At the far end of a hand-guided arm, this drum joins a turning spindle above to a hanging mast below, and is also the rim for a parking brake that holds 250 Nm with a V-belt 13 mm wide and 8 mm thick, its back at 280 mm diameter and its middle 20 mm below the top face. The spindle has a 47.9 mm pilot and eight M12 threads, 18 mm deep, on a 74 mm circle from 0°; the mast's flange lies 40 mm lower, with six M12 through-bolts on 240 mm from 0° and two 8 mm pins at 15° and 105°, and an M16 stop screw enters from the top at 30° on 104 mm radius. About 300 kg hangs on it with 0.7 kNm of bending; every kilogram must be swung by hand, and 60 a year are made.

Weight out here is felt at the handle. In 7075-T6 the drum weighs about 6 kg, where steel would be 17 kg, and it is strong enough to hold the threads and screw seats.

It is turned from both sides, 280 mm across and 40 mm thick, with a 48 mm bore for the pilot. The groove is 10 mm deep, so the 8 mm belt wedges on the flanks and never touches the floor. Only about 3 mm of metal remains between that floor and the mast's bolt holes, so the groove cannot go deeper.

The spindle's screws sit in 20 mm counterbores with 25 mm of metal under their heads. An M12 x 40 screw then has 15 mm in the spindle, and no head touches the mast. Bending adds 4 × 0.7 / (8 × 0.074) = 4.7 kN to the most loaded one. The stop's thread is 23 mm deep.

CAD program (CadQuery, mm):

```python
"""Wrist drum. Hangs below z = 0, the seat of the spindle's head."""

import math
import cadquery as cq

PITCH = {4: 0.7, 5: 0.8, 6: 1, 8: 1.25, 10: 1.5, 12: 1.75, 16: 2, 20: 2.5}
CLEAR = {4: 4.5, 5: 5.5, 6: 6.6, 8: 9, 10: 11, 12: 13.5, 16: 17.5, 20: 22}
LEAD_IN = 1
LOCATOR_D = 8  # ISO 8752 spring pins, which place and clock the flanges
BOLTS = 6
SMALL_PILOT_D = 48
SMALL_CIRCLE = 74
SPINDLE_SCREWS = 8
SWIVEL_FLANGE_D = 280
SWIVEL_CIRCLE = 240
COUNTERBORE, WRIST_SEAT = 20, 25  # the wrist's spindle screws' heads, and the metal under them
WRIST_DRUM_T = 40
WRIST_BARREL_D = 180
WRIST_STOP = 30
STOP_OUT = 14
STOP_THREAD = 23
BELT_W = 13
BELT_INNER = 8
BELT_T = 8
GROOVE_DEEP = 10


def ring(circle, count, start=0):
    return [(circle / 2 * math.cos(math.radians(start + 360 * k / count)), circle / 2 * math.sin(math.radians(start + 360 * k / count))) for k in range(count)]


def spokes(radius, *turns):
    return [(radius * math.cos(math.radians(turn)), radius * math.sin(math.radians(turn))) for turn in turns]


SWIVEL_PINS = spokes(SWIVEL_CIRCLE / 2, 15, 105)
MAST_BOLTS = ring(SWIVEL_CIRCLE, BOLTS)
SMALL_SCREWS = ring(SMALL_CIRCLE, SPINDLE_SCREWS)
WRIST_STOPS = spokes(WRIST_BARREL_D / 2 + STOP_OUT, WRIST_STOP)


def drill_depth(d, depth):
    return depth + 1.5 * PITCH[d] + 0.5


def tapped(d, depth):
    """A blind thread down from the origin, with the tap drill's run-on and point."""
    core = (d - PITCH[d]) / 2
    drilled = drill_depth(d, depth)
    point = core / math.tan(math.radians(59))
    return (
        cq.Workplane("XZ")
        .polyline([(0, 0), (d / 2, 0), (d / 2, -depth), (core, -depth), (core, -drilled), (0, -drilled - point)])
        .close()
        .revolve(360, (0, 0, 0), (0, 1, 0))
    )


def belt_groove(radius, z):
    taper = (BELT_W - BELT_INNER) / 2 / BELT_T
    mouth, floor = BELT_W / 2, BELT_W / 2 - taper * GROOVE_DEEP
    return (
        cq.Workplane("XZ")
        .polyline([(radius - GROOVE_DEEP, z - floor), (radius, z - mouth), (radius + 1, z - mouth), (radius + 1, z + mouth), (radius, z + mouth),
                   (radius - GROOVE_DEEP, z + floor)])
        .close()
        .revolve(360, (0, 0, 0), (0, 1, 0))
    )


drum = (
    cq.Workplane("XY")
    .circle(SWIVEL_FLANGE_D / 2)
    .circle(SMALL_PILOT_D / 2)
    .extrude(-WRIST_DRUM_T)
    .faces("<Z or >Z")
    .edges()
    .chamfer(LEAD_IN)
    .cut(belt_groove(SWIVEL_FLANGE_D / 2, -WRIST_DRUM_T / 2))
)
drum = (
    drum.faces(">Z")
    .workplane(origin=(0, 0, 0))
    .pushPoints(MAST_BOLTS + SMALL_SCREWS)
    .hole(CLEAR[12])
)
# counterbores
drum = drum.cut(
    cq.Workplane("XY", origin=(0, 0, -WRIST_SEAT))
    .pushPoints(SMALL_SCREWS)
    .circle(COUNTERBORE / 2)
    .extrude(-WRIST_DRUM_T)
)
drum = (
    drum.faces(">Z")
    .workplane(origin=(0, 0, 0))
    .pushPoints(SWIVEL_PINS)
    .hole(LOCATOR_D)
)
for x, y in WRIST_STOPS:
    drum = drum.cut(tapped(16, STOP_THREAD).translate((x, y, 0)))

result = drum
```
